Inside each tier of a signal light, an upright LED board stands on a round contact board. Two of these parts hold its lower edge and feed it, one for each pole. Heights count from the top of the contact board.

- Contact board: 1.6 mm thick, with two plated 1.2 mm holes, 2.8 mm apart, for each part. There is 5 mm of free height beneath it.
- LED board: 1.6 mm thick, midway between the holes, its lower edge at height 0. A notch 1 mm wide and 2.25 mm high leaves room for this part. Copper lies on both faces beside the notch.
- The LED board weighs a few grams; its upper end is steadied elsewhere.
- Current: 40 mA at 24 V.
- Machine vibration, -10 to +40 °C, dry.
- It must hold the LED board upright by itself until the electrical joints are made.
- 120,000 a year.

At 120,000 a year, a flat part blanked in one stroke is the simplest answer: it needs no bends. Phosphor bronze strip, 0.5 mm thick, is springy and conducts well, and with a tin finish it solders readily to both boards.

Two pins, 0.8 mm wide, drop into the 1.2 mm holes and stand 1.2 mm out below for soldering. The 4.8 mm wide body rests on the contact board with its shoulders.

Above, a fork takes the LED board in a 1.65 mm gap, which leaves 0.05 mm and keeps the board upright for soldering. The board's thickness therefore needs a closer tolerance than the usual 10%. The mouth widens to 2.65 mm over the top 1 mm, to lead the board in. The fingers are 1.6 mm wide, about three times the strip's thickness, so they blank cleanly and stay stiff.

The web under the fork is 2 mm high and the notch 2.25 mm, so the LED board rests on the contact board and not on the clip. All corners are rounded to 0.25 mm.

The part in build123d (millimetres):

```python
"""Lamp clip, drawn lying flat: Y is the height above the contact board's top."""

from build123d import *

play = 0.2
lead_in = 0.5
tail = 1.2
board_t = 1.6
clip_t = 0.5
clip_w = 4.8
clip_h = 6.5
clip_floor = 2
clip_pin = 0.8
clip_pitch = 2.8


def clip_outline():
    """A fork for the LED board's edge, on two solder pins."""
    jaw, inner, outer, foot = (board_t + play / 4) / 2, (clip_pitch - clip_pin) / 2, (clip_pitch + clip_pin) / 2, -board_t - tail
    half = [(inner, 0), (inner, foot), (outer, foot), (outer, 0), (clip_w / 2, 0), (clip_w / 2, clip_h),
            (jaw + lead_in, clip_h), (jaw, clip_h - 1), (jaw, clip_floor)]
    return half + [(-x, y) for x, y in reversed(half)]


with BuildPart() as clip:
    with BuildSketch() as blank:
        Polygon(*clip_outline(), align=None)
        fillet(blank.vertices(), clip_t / 2)
    extrude(amount=clip_t)

result = clip.part
```
